The driven half of a reducer's output cage carries 15,680 N m, 7,000 N m of tilt and 19.6 kN to a robot link with a 130 mm spigot, 18 M10 screws on a 186 mm circle and six M16 on 156 mm, at free angles; the link shuts whatever opens into its face, and is sealed outside the screws to keep the lubricant in; 2,000 a year. Heights count from the link's face: a 245 mm seal lip runs at 11 mm; a 204 mm bearing bore sits from 14 to 32 mm; three 62 mm bearing cups, 66.5 mm out at 120 degrees, from 18 to 32 mm, push towards the link. Discs orbit between 38 and 72 mm, with three windows midway between the cups, rounded by 16 mm about points 58.5 mm out and 80 mm out, ±15.5 mm aside, moving 2.2 mm; at 72 mm a removable flange takes half the torque and must return exactly, and a 30 mm pinion passes the centre.

Plate and posts are one C45 forging, which avoids a second joint in the torque path. It is turned, milled and bored, then reamed and ground together with its closing flange, so that both ends' bearing seats line up.

The three posts fill the windows less 3 mm all round, leaving 0.8 mm beyond the discs' movement. Each has two M16 threads, 25 mm deep, and a tapered hole for a 16 mm pin. Screws clamp; taper pins locate without play. One pin hole stands 1.5 mm further out, so the flange returns in one position only.

The cup bores are 61.98 mm for a press fit, with circlip grooves near the link face to take the cups' thrust. A 54 mm centre bore passes the pinion. It and the cup bores open into the link's face, so the reducer holds no lubricant until the link is on and sealed, on the plain ring outside the M10 holes. The link's threads lie in groups between the cup bores. The wall from circlip groove to bearing seat, about 2.7 mm, is the thinnest place.

The part in CadQuery (millimetres):

```python
"""Output carrier."""

import cadquery as cq
from math import cos, radians, sin, tan

CHAMFER = 0.5  # lead-in and edge break
PRESS = 0.02  # interference of bearing rings
UNDERCUT_L, UNDERCUT_DEPTH = 2, 0.3  # the grinding wheel's run-out at a shoulder
MESH_W = 34  # between the case's bearing shoulders
MAIN_BORE = 204
MAIN_W = 24
MAIN_SEAT_D = MAIN_BORE + PRESS
SHOULDER_Z = 14
MESH_Z0 = SHOULDER_Z + MAIN_W
MESH_Z1 = MESH_Z0 + MESH_W
CRANK_R = 66.5
CRANK_ANGLES = (0, 120, 240)
POST_ANGLES = (60, 180, 300)
CENTRE_D = 54  # passes the input pinion from either side
OUTPUT_D = 245  # h7, also the seal's land
OUTPUT_LEAD = (1, 2.5)
RECESS_D, RECESS_DEPTH = 130, 10  # H7
M10_CIRCLE_R, M10_DRILL, M10_DEPTH, M10_DRILLED = 93, 8.5, 16, 20  # six under each post, PCD 186
M10_SPREADS = (6, 26, 37.5)  # to each side of a post, so that the host's socket heads clear each other
M16_CIRCLE_R, M16_SPREAD, M16_DRILL, M16_DEPTH, M16_DRILLED = 78, 16, 14, 29, 33  # two under each post, PCD 156
SCREW_D = 16
SCREW_TAPPED, SCREW_DRILLED = 25, 29
SCREW_AT = (80, 15.5)  # along and across a post
DOWEL_R = 58.5
DOWEL_SHIFTS = (1.5, 0, 0)  # one dowel stands further out, so that the hold flange goes back on only as it was ground
DOWEL_D = 16
DOWEL_TAPER = 1 / 50
DOWEL_DRIVE = 0.5  # driven past hand-tight: 0.01 of interference, which lets go at about 15 kN
DOWEL_DEPTH, DOWEL_OVERRUN = 20, 2  # in the post; the reamed pilot runs on past the pin's lower end, and the taper past its upper one
DOWEL_DRILL, DOWEL_DRILLED = 15.75, 24  # then reamed 16 H7 through both halves, as the taper's pilot
DOWEL_Z = MESH_Z1 - DOWEL_DEPTH
REAMED_Z = DOWEL_Z - DOWEL_OVERRUN
TAPER_Z0 = DOWEL_Z + DOWEL_DRIVE
POST_CORNER = 13  # round the screws and the dowel
CUP_D = 62
TAPER_W = 18
CUP_SEAT_D = CUP_D - PRESS  # the cups sit tight, since play in their seats would be backlash at the output
WASHER_T = 2
SHIM_GAP = 1
CLIP_GROOVE_D, CLIP_GROOVE_W, CLIP_T = 65, 2.15, 2  # DIN 472 for a 62 bore
CONE_LOW = MESH_Z0 - WASHER_T
CRANK_BOTTOM = CONE_LOW - TAPER_W
CLIP_LOW = CRANK_BOTTOM - SHIM_GAP - CLIP_T


def polar(r, angle):
    return (r * cos(radians(angle)), r * sin(radians(angle)))


def turned(point, angle):
    (x, y), c, s = point, cos(radians(angle)), sin(radians(angle))
    return (x * c - y * s, x * s + y * c)


CRANK_SPOTS = [polar(CRANK_R, a) for a in CRANK_ANGLES]
SCREW_SPOTS = [turned((SCREW_AT[0], side * SCREW_AT[1]), a) for a in POST_ANGLES for side in (-1, 1)]
DOWEL_SPOTS = [polar(DOWEL_R + shift, a) for a, shift in zip(POST_ANGLES, DOWEL_SHIFTS)]
POST_CORNERS = [(DOWEL_R, 0), (SCREW_AT[0], -SCREW_AT[1]), SCREW_AT]
M10_SPOTS = [polar(M10_CIRCLE_R, a + side * spread) for a in POST_ANGLES for side in (-1, 1) for spread in M10_SPREADS[::side]]
M16_SPOTS = [polar(M16_CIRCLE_R, a + side * M16_SPREAD) for a in POST_ANGLES for side in (-1, 1)]


def revolved(points):
    """A half section (radius, height), revolved about z."""
    return cq.Workplane("XZ").polyline(points).close().revolve(360, (0, 0, 0), (0, 1, 0))


def undercut(r, z, along, into):
    """From a seat of radius r to its shoulder at z. along: the way the seat runs from the shoulder; into: -1 on a shaft, 1 in a bore."""
    floor = r + into * UNDERCUT_DEPTH
    return [(r, z + along * UNDERCUT_L), (floor, z + along * UNDERCUT_L / 2), (floor, z)]


def hole_cutter(*steps):
    """A hole down from z = 0, chamfered at its mouth. Steps are (diameter, depth); it ends in a 140 degree point."""
    points, top = [(0, 0), (steps[0][0] / 2 + CHAMFER, 0)], CHAMFER
    for d, depth in steps:
        points += [(d / 2, -top), (d / 2, -depth)]
        top = depth
    r = points[-1][0]
    points.append((0, -top - r * tan(radians(20))))
    return revolved(points)


def holes(spots, z, cutter, upward=False):
    if upward:
        cutter = cutter.rotate((0, 0, 0), (1, 0, 0), 180)
    shape = cutter.val()
    return cq.Workplane("XY", origin=(0, 0, z)).pushPoints(spots).eachpoint(lambda loc: shape.moved(loc), useLocalCoordinates=True)


def taper_r(z):
    """The radius of the dowels' holes, one taper through hold flange and post."""
    return (DOWEL_D + (z - TAPER_Z0) * DOWEL_TAPER) / 2


centre, recess, land, seat = CENTRE_D / 2, RECESS_D / 2, OUTPUT_D / 2, MAIN_SEAT_D / 2
carrier = revolved([
    (recess + CHAMFER, 0), (land - OUTPUT_LEAD[0], 0), (land, OUTPUT_LEAD[1]), (land, SHOULDER_Z - CHAMFER), (land - CHAMFER, SHOULDER_Z),
    *undercut(seat, SHOULDER_Z, 1, -1)[::-1], (seat, MESH_Z0 - CHAMFER), (seat - CHAMFER, MESH_Z0), (centre + CHAMFER, MESH_Z0), (centre, MESH_Z0 - CHAMFER),
    (centre, RECESS_DEPTH + CHAMFER), (centre + CHAMFER, RECESS_DEPTH), (recess, RECESS_DEPTH), (recess, CHAMFER),
])

post = (
    cq.Workplane("XY", origin=(0, 0, MESH_Z0))
    .polyline(POST_CORNERS).close()
    .offset2D(POST_CORNER, "arc")
    .extrude(MESH_W)
    .faces(">Z").edges().chamfer(CHAMFER)
)
for angle in POST_ANGLES:
    carrier = carrier.union(post.rotate((0, 0, 0), (0, 0, 1), angle))

# Grooves for the circlips behind the three cups.
clip_grooves = cq.Workplane("XY", origin=(0, 0, CLIP_LOW)).pushPoints(CRANK_SPOTS).circle(CLIP_GROOVE_D / 2).extrude(CLIP_GROOVE_W)

dowel_taper = revolved([
    (0, MESH_Z1), (taper_r(MESH_Z1) + CHAMFER, MESH_Z1), *[(taper_r(z), z) for z in (MESH_Z1 - CHAMFER, TAPER_Z0)],
    (DOWEL_D / 2, REAMED_Z), (0, REAMED_Z),
])

result = (
    carrier
    .cut(holes(CRANK_SPOTS, MESH_Z0, hole_cutter((CUP_SEAT_D, MESH_Z0 + 1))))
    .cut(clip_grooves)
    .cut(holes(SCREW_SPOTS, MESH_Z1, hole_cutter((SCREW_D, SCREW_TAPPED), (M16_DRILL, SCREW_DRILLED))))
    .cut(holes(DOWEL_SPOTS, MESH_Z1, hole_cutter((DOWEL_DRILL, DOWEL_DRILLED))))
    .cut(holes(DOWEL_SPOTS, 0, dowel_taper))
    .cut(holes(M10_SPOTS, 0, hole_cutter((10, M10_DEPTH), (M10_DRILL, M10_DRILLED)), upward=True))
    .cut(holes(M16_SPOTS, 0, hole_cutter((SCREW_D, M16_DEPTH), (M16_DRILL, M16_DRILLED)), upward=True))
)
```
